This is the level middle member of an arched suspension arm on a robot vehicle. One arm sits on each side, 200 a year in all, and I want one piece for both.

Datum: the pivot, at the member's middle; x along it. The arm swings there on two flanged bronze bushes, pressed in from either side. Their shanks are 15.925 mm across and 4.7 mm long, their flanges 25.4 mm.

Elbows close both ends. Their shoulders are 31.75 mm square and lie at x = ±64. From each shoulder a 25 mm square spigot reaches 26 mm inward, with M5 threads 6.75 and 20.25 mm from the shoulder, 7 mm either side of its centre line. Stop brackets on the inboard face use the same threads.

A cable clip needs an M4 thread underneath, at x = 13 and 9 mm inboard of the middle.

In a kerb drop a wheel may push up with 500 N, as much as 150 mm from the pivot and 124 mm outboard of the member.

Stock square tube of 6061-T6, 31.75 mm with a 3.175 mm wall, matches the elbows' shoulders and takes their spigots in its 25.4 mm bore. It is sawn to 128 mm. The middle side holes are reamed to 15.875 mm through both walls in one pass, so the bushes stand in line with a 0.05 mm press. 

All four faces have three 15.875 mm holes at 27 mm pitch and eight 5.3 mm screw holes; those in the sides lie over the elbows' threads. The outer large holes end 34.9 mm from the pivot, and the spigots begin at 38 mm, so they don't meet.

The weakest section is at the pivot, where all four walls are pierced and 1,710 mm³ of section modulus is left. The wheel gives 500 × 150 / 1,710 = 44 MPa there, and its offset 500 × 124 / 5,190 = 12 MPa of shear in a whole wall.

The clip's M4 thread is cut in the lower wall. Turned end for end, the tube fits the other side with its clip still inboard.

CAD program (CadQuery, mm):

```python
"""Rocker tube."""

import cadquery as cq

TUBE, TUBE_WALL, TUBE_R = 31.75, 3.175, 1.5  # stock 1-1/4 x 1/8 in square tube
TUBE_L = 128
BIG_HOLE, BIG_PITCH = 15.875, 27  # the middle pair takes 5/8 in bushes
SCREW_HOLE, ROW_PITCH, ROW_SPAN = 5.3, 13.5, 14
ROWS = [ROW_PITCH * (k + 0.5) for k in range(3)]  # from a tube's end
TUBE_SCREWS = [(e * (TUBE_L / 2 - row), s * ROW_SPAN / 2) for e in (1, -1) for row in ROWS[:2] for s in (1, -1)]
CLIP_REACH = 13
PIVOT_CLIP_Y = -9  # from the middle of a rocker's tube, on its underside

tube = (
    cq.Workplane("XY")
    .box(TUBE_L, TUBE, TUBE)
    .edges("|X")
    .fillet(TUBE_R)
    .cut(cq.Workplane("XY").box(TUBE_L, TUBE - 2 * TUBE_WALL, TUBE - 2 * TUBE_WALL))
)
for plane in ("XY", "XZ"):
    holes = (
        cq.Workplane(plane)
        .pushPoints([(-BIG_PITCH, 0), (0, 0), (BIG_PITCH, 0)])
        .circle(BIG_HOLE / 2)
        .pushPoints(TUBE_SCREWS)
        .circle(SCREW_HOLE / 2)
        .extrude(TUBE, both=True)
    )
    tube = tube.cut(holes)
# M4, for the cables' clip
tube = tube.cut(cq.Workplane("XY").moveTo(CLIP_REACH, PIVOT_CLIP_Y).circle(2).extrude(-TUBE))

result = tube
```
